- Landing surface and bay lid of an outdoor drone dock; 150 a year. Datum: its middle, x right, y rear.
- Landing: 270 N.
- Bay: 1348 x 1100. M4 nuts: (±500, ±538.5), (-75, 538.5), (75, -538.5), (±661, ±360).
- Trays below, M4 nuts: (±164, ±230), (±164, ±495), (±240, ±164), (±590, ±164).
- Moving posts, 3 thick: x ±128.5, |y| 186 to 506; y ±128.5, |x| 186 to 623, two of them with 7 mm sleeves. Shut, their tabs reach 166 sideways.
- Pivots and their cables, which pass the deck: |x| over 621, |y| under 65. Their covers stand on the deck: |x| over 612.5, |y| under 67.
- Gear guards to cover: |y| 154 to 281.5, |x| to 718.
- Fans, 120 square, screws 105 apart: (-585, ±330). Air returns: (470, ±395).
- Keys from above: (±12, 378 and 408), (518 and 548, ±12); sliding 8: (27, -448 and -484), (-588 and -624, -27); spanner (622, 186).
- Studs M6: (61, 526), (-39, 526), (540, 250). Leads: (195, 518). First two studs and lead serve a blade sweeper, a rod on a geared motor and its bracket, and repeat half a turn round.
- Probe M12: (630, -250).

The deck is a flat plate with many openings, so it is laser-cut from one 5052 sheet, countersunk and painted.

The thickness comes from landing. The weakest strip lies between the slots of the side posts, 247 wide and about 480 long between supports. With 270 N at its middle, 4 mm sheet sees about 50 MPa and sags about 7. At 3 mm it would sag 16. This is an estimate, to be tested.

The slots are 6 wide for the front and rear posts and 10 for the side posts, two of which have sleeves. Both widths are below the 12 mm of the standard test finger. Each has a short cross arm at its inner end, through which the tabs pass when the trays are raised to the deck with the posts shut.

Ears at both ends cover the gear guards. Notches 131 wide clear the pivots. Fans and returns get rows of 6 mm slots, with 23,800 mm² for the returns. The M4 heads are countersunk, so that skids slide over them. The eight fan holes are countersunk too, 90° to 10.4, for countersunk 4.8 tapping screws: pan heads would stand nearly 4 above the deck, and the four at x -532.5 lie inside the open side bars, whose faces park at 560, so a skid could catch on them.

The model, in CadQuery:

```python
"""Deck."""

import math
import cadquery as cq

PLATE = 10
COVER_T = 1.5
STANDOFF_L = 45
HOOD_L = 1460
END_T = 4
HOOD_IN = HOOD_L / 2 - END_T
BAY_L = 1348
BAY_W = 1100
WALL_T = 2
DECK_T, KEY_HOLE = 4, 5
RIM_MIDDLE = 75  # the middle screw of each rim lies beside the sweeper's bracket
BAY_X, BAY_Y = BAY_L / 2, BAY_W / 2
BAY_IN = BAY_X - WALL_T
RIM_SCREWS = [(x, s * (BAY_Y - 11.5)) for s in (-1, 1) for x in (-500, -s * RIM_MIDDLE, 500)]
WALL_SCREWS = [(s * (BAY_X - 13), y) for s in (-1, 1) for y in (-360, 360)]
LOBE_W = 130
PIVOT_X = BAY_IN - PLATE
DECK_PLUG = (50, 14)
DECK_PLUG_AT = (622, 186)
GUARD_W = 560
GUARD_GAP = 8
GUARD_MOUTH = 308
GUARD_X = HOOD_IN - GUARD_GAP
STAGE_T = 3
STAGE_R = 3
TRAY_V = 150
TRAY_LIP = 26
YOKE_V = 130
TAB_V = 166
SLOT_PLAY = 1.5
BAR_T = 15
FACE_T = 5
CLOSED = 160
CLAMP_U = -12
CLAMP_HOLES = (30, 24)
BLOCK_T = 25
BLOCK_V = 14.5
BLOCK_FEET = 18
IDLER_SLIDE = 8
IDLER_KEY = 7
HALL_D = 12
FAN_HOLES = 105
FAN_BORE = 116
FAN_SINK = 10.4  # for countersunk 4.8 tapping screws, over which skids slide
FANS_AT = [(-585, -330), (-585, 330)]
GRILLE_W = 6
GRILLE_PITCH = 11
RETURNS_AT, RETURN_SLOTS, RETURN_L, PROBE_AT = [(470, -395), (470, 395)], (14, 2), 72, (630, -250)  # clear of the electrics' roof and the hood's drive, which lie below
SLEEVE_D = 7
GROMMET_D = 14
BAR_BACK = CLOSED + FACE_T + BAR_T
LIP_V = TRAY_V + TRAY_LIP / 2 + 1
POST_U, POST_V = BAR_BACK + STAGE_T + STAGE_R, YOKE_V - STAGE_T / 2


class Stage:
    """One pair of opposed bars. home: the closed carriage's middle; post, sleeve: the widths of what rises through the deck."""

    def __init__(self, turn, home, travel, post, sleeve, lips):
        self.place = cq.Plane.XY().rotated((0, 0, turn))
        self.home = home
        self.travel = travel
        self.pulley = home + travel + 46
        self.lips = [(s * u, v) for s in (-1, 1) for u in lips for v in (-LIP_V, LIP_V)]
        self.slot = max(sleeve, STAGE_T) + 2 * SLOT_PLAY
        self.brush = POST_U + post + sleeve + SLOT_PLAY


UPPER = Stage(90, 120, 300, 20, 0, (230, 495))
LOWER = Stage(0, 160, 400, 30, SLEEVE_D, (240, 590))
STAGES = (UPPER, LOWER)
SWEEP_Y = 547
SWEEP_LEAN = 18.5
ROD_HUB_T = 15
ROD_HUB_GAP = 3.5
SWEEP_BOX = (58, 40, 33)
SWEEP_BOX_END = 18
MOUNT_T = 3
MOUNT_STUD_PITCH = 100
MOUNT_STUD_Y = 526
SWEEP_DROP_X = 195
SWEEP_FACE = ROD_HUB_T / 2 + ROD_HUB_GAP + MOUNT_T  # from the rod's plane to the gearbox
SWEEP_MID = SWEEP_BOX_END - SWEEP_BOX[0] / 2
EARTH_STUD = 6
DECK_EARTH = (540, 250)
CLEAR = {3: 3.4, 4: 4.5, 5: 5.5, 6: 6.6, 8: 9, 10: 11, 12: 13.5}
SUNK = 2.24


def grid(pitches, about=(0, 0)):
    return sorted({(about[0] + i * pitches[0] / 2, about[1] + j * pitches[1] / 2) for i in (-1, 1) for j in (-1, 1)})


def both_halves(points):
    return [(s * x, s * y) for s in (1, -1) for x, y in points]


LIP_SCREWS = [(round(p.x), round(p.y)) for s in STAGES for lip in s.lips for p in [s.place.toWorldCoords(lip)]]
DECK_SCREWS = LIP_SCREWS + RIM_SCREWS + WALL_SCREWS
FAN_SCREWS = [p for at in FANS_AT for p in grid((FAN_HOLES, FAN_HOLES), at)]
MOUNT_STUDS = grid((MOUNT_STUD_PITCH, 0), (-SWEEP_MID, MOUNT_STUD_Y))
SWEEP_DROP = (SWEEP_DROP_X, SWEEP_Y - (SWEEP_FACE + SWEEP_BOX[2] / 2) * math.cos(math.radians(SWEEP_LEAN)))

notch = BAY_X - PIVOT_X + STANDOFF_L - 2
# ears over the gear guards
ears = (
    cq.Workplane("XY")
    .pushPoints(grid((0, (GUARD_W + GUARD_MOUTH) / 2 + COVER_T)))
    .rect(2 * GUARD_X, (GUARD_W - GUARD_MOUTH) / 2 + COVER_T)
    .extrude(-DECK_T)
    .edges("|Z")
    .fillet(2)
)
notches = (
    cq.Workplane("XY")
    .pushPoints(grid((BAY_L, 0)))
    .rect(2 * notch, LOBE_W + 1)
    .extrude(-DECK_T)
    .edges("|Z")
    .fillet(3)
)
deck = (
    cq.Workplane("XY")
    .rect(BAY_L, BAY_W)
    .extrude(-DECK_T)
    .edges("|Z")
    .fillet(4)
    .union(ears)
    .cut(notches)
    .pushPoints([DECK_PLUG_AT])
    .slot2D(*DECK_PLUG)
    .cutBlind(-DECK_T)
)

for s in STAGES:
    front, back, end, inner, outer = BAR_BACK - SLOT_PLAY, POST_U + SLOT_PLAY, s.brush + s.travel, POST_V - s.slot / 2, POST_V + s.slot / 2
    slot = [(front, inner), (end, inner), (end, outer), (back, outer), (back, TAB_V + SLOT_PLAY), (front, TAB_V + SLOT_PLAY)]
    slots = (
        cq.Workplane(s.place)
        .polyline(slot)
        .close()
        .extrude(-DECK_T)
        .mirror("XZ", union=True)
        .mirror("YZ", union=True)
    )
    # with the bars open, a key reaches the upper belt clamp here
    clamp_holes = (
        cq.Workplane(s.place)
        .pushPoints(grid(CLAMP_HOLES, (s.home + s.travel + CLAMP_U - CLAMP_HOLES[0] / 2, 0)))
        .circle(KEY_HOLE / 2)
        .extrude(-DECK_T)
    )
    # and the idler's screws here, or through the notch
    feet = grid((2 * BLOCK_FEET, 0), (-s.pulley, -BLOCK_V - BLOCK_T / 2))
    idler_slots = (
        cq.Workplane(s.place)
        .pushPoints([(u, v) for u, v in feet if -u < BAY_X - notch])
        .slot2D(IDLER_SLIDE + IDLER_KEY, IDLER_KEY)
        .extrude(-DECK_T)
    )
    deck = deck.cut(slots).cut(clamp_holes).cut(idler_slots)

for off in range(-5 * GRILLE_PITCH, 5 * GRILLE_PITCH + 1, GRILLE_PITCH):
    deck = (
        deck.pushPoints([(x + off, y) for x, y in FANS_AT])
        .slot2D(round(2 * math.sqrt((FAN_BORE / 2) ** 2 - off**2)), GRILLE_W, 90)
        .cutBlind(-DECK_T)
    )
for x, y in RETURNS_AT:
    deck = deck.cut(
        cq.Workplane("XY", origin=(x, y, 0))
        .rarray(GRILLE_PITCH, RETURN_L + GRILLE_W, *RETURN_SLOTS)
        .slot2D(RETURN_L, GRILLE_W, 90)
        .extrude(-DECK_T)
    )

deck = (
    deck.pushPoints(FAN_SCREWS)
    .cskHole(CLEAR[5], FAN_SINK, 90)
    .pushPoints([PROBE_AT])
    .hole(HALL_D + 0.3)
    .pushPoints([DECK_EARTH] + both_halves(MOUNT_STUDS))
    .hole(EARTH_STUD)
    .pushPoints(both_halves([SWEEP_DROP]))
    .hole(GROMMET_D)
    .pushPoints(DECK_SCREWS)
    .cskHole(CLEAR[4], 4 * SUNK, 90)
)

result = deck
```
